Three pivots in a tape feeder use this screw: one for a stop pawl 1.5 mm thick, and one for each 0.8 mm cheek of a hinged tape guide. All these parts have 4.00 mm holes, must swing freely with their outer faces up to 1.6 mm above a flat seat on the die-cast aluminium body, and must not slip off; the body offers M3 threads at least 8 mm deep, square to the seats. The pawl pushes sideways with an estimated 7 N and sets the tape's position, so its pivot may have hardly any play, and it has to come off with an ordinary screwdriver when worn; the feeder works indoors, and 9,000 screws are needed a year.

The screw must be tight in the body while the part under its head stays free, so a shoulder sets the gap. It is turned and threaded from free-cutting steel, which suits 9,000 small pieces a year at this light load. The slot is milled, and nickel plating protects it indoors.

- **Shoulder:** 3.95 mm across, for 0.05 mm of play in the 4.00 mm holes. It is 1.7 mm long, which leaves at least 0.1 mm under the head.
- **Head:** 7.5 mm across, so it overlaps the hole by about 1.7 mm all round. It is 1.8 mm high, with a slot 1 mm wide and 0.9 mm deep.
- **Thread:** M3, 4.5 mm long, or 1.5 diameters in aluminium. It is fitted with low-strength thread locker, so that the swinging pawl and guide don't work it loose and a screwdriver still undoes it.
- **Relief:** a neck 2.3 mm across and 1 mm long lets the thread run out before the shoulder. Without it the shoulder would not sit flat, and the pivot would lean.

The model, in OpenSCAD:

```openscad
// Shoulder screw.

$fn = 96;

PLAY = 0.05;

start = -5.5;
thread_d = 3;
thread_length = 4.5;
neck_d = 2.3;
neck_length = 1;
shoulder_d = 4 - PLAY;
shoulder_length = 1.7;
head_d = 7.5;
head_length = 1.8;
end_chamfer = 0.3;

slot_width = 1;
slot_depth = 0.9;

neck_z = start + thread_length;
shoulder_z = neck_z + neck_length;
head_z = shoulder_z + shoulder_length;
top_z = head_z + head_length;

module plain_shoulder_screw() {
    rotate_extrude()
        polygon([
            [0, start],
            [thread_d / 2 - end_chamfer, start],
            [thread_d / 2, start + end_chamfer],
            [thread_d / 2, neck_z],
            [neck_d / 2, neck_z],
            [neck_d / 2, shoulder_z],
            [shoulder_d / 2, shoulder_z],
            [shoulder_d / 2, head_z],
            [head_d / 2, head_z],
            [head_d / 2, top_z - end_chamfer],
            [head_d / 2 - end_chamfer, top_z],
            [0, top_z]
        ]);
}

difference() {
    plain_shoulder_screw();
    translate([0, 0, top_z])
        cube([head_d + 0.5, slot_width, 2 * slot_depth], center = true);
}
```
